A small camera head tilts 90°, from level to straight down, driven by a servo through a link. The pins have about 0.1 mm of play, and the picture shakes with it. We need a spring that always presses the head towards "down".

Measure from the tilt axis, with the head level. The head turns on a trunnion of 3 mm diameter. Between the head's side and its bearing ear, 1.9 mm of that trunnion is free. The link comes as near as 2.5 mm to the axis. On the head, a 1.6 mm pin stands 5 mm from the axis, 27° above the line straight back; pushing it up tilts the head down. The link turns on this pin too, and leaves 0.5 mm of it free next to the head. On the fixed body there is a ledge 2.0 mm below the axis, from 9.9 to 11 mm behind it.

Give at least 0.5 mN m everywhere, and no more than 2, since the servo is rated at 10. We build 200,000 a year.

A torsion spring round the trunnion fits the narrow gap and needs no fastening. Its long leg, 11.3 mm, lies on the fixed ledge. Its short one, 6.5 mm, reaches under the head's pin and pushes it up.

I wind it from 0.25 mm spring steel wire, so that its mean radius is 1.9 mm with the head level. The coil is tightest there, and its inside of 3.55 mm still clears the 3 mm trunnion. With the head down it opens to a radius of about 2.15 mm outside, clear of the link. About 4.5 turns at 0.3 mm pitch take 1.6 mm of the 1.9 mm gap, and the turns don't rub.

The rate is 206,000 x 0.25⁴ / (64 x 3.8 x 4.5) = 0.74 mN m per radian. Wound up by 135° with the head level, it gives about 1.7 mN m, a little less with the give of the legs. With the head down 45° remain, and about 0.5 mN m, so the play stays closed over the whole travel.

CAD program (build123d, mm):

```python
"""Tilt spring, drawn as it stands with the head level, wound up by 135°; its free shape is more open. On the right trunnion, wound about z, which is the tilt axis and points to the head; x points down and y straight back. It presses the camera down with 0.5 to 1.6 mN m, and so takes up all play in the tilt drive."""

import math
from build123d import *

CRANK = 5
CRANK_ANGLE = 27
LINK_PIN = 1.6
SPRING_WIRE = 0.25
SPRING_R = 1.9
SPRING_TURNS = 4.5
SPRING_PITCH = 0.3
SPRING_LEGS = (6.5, 11.3)


def polar(r, degrees):
    return r * math.cos(math.radians(degrees)), r * math.sin(math.radians(degrees))


def station(y):
    return Plane.XZ.offset(-y)


SPRING_ANGLE = 360 * SPRING_TURNS + math.degrees(math.asin((SPRING_R + (SPRING_WIRE + LINK_PIN) / 2) / CRANK)) - CRANK_ANGLE

short, long = SPRING_LEGS
with BuildPart() as spring:
    with BuildLine() as wire:
        coil = Helix(SPRING_PITCH, SPRING_PITCH * SPRING_ANGLE / 360, SPRING_R, lefthand=True)
        Line((SPRING_R, long), coil @ 0)
        Line(coil @ 1, coil @ 1 + Vector(polar(short, -SPRING_ANGLE - 90)))
    with BuildSketch(station(long)):
        with Locations((SPRING_R, 0)):
            Circle(SPRING_WIRE / 2)
    sweep(path=wire.wire())

result = spring.part
```
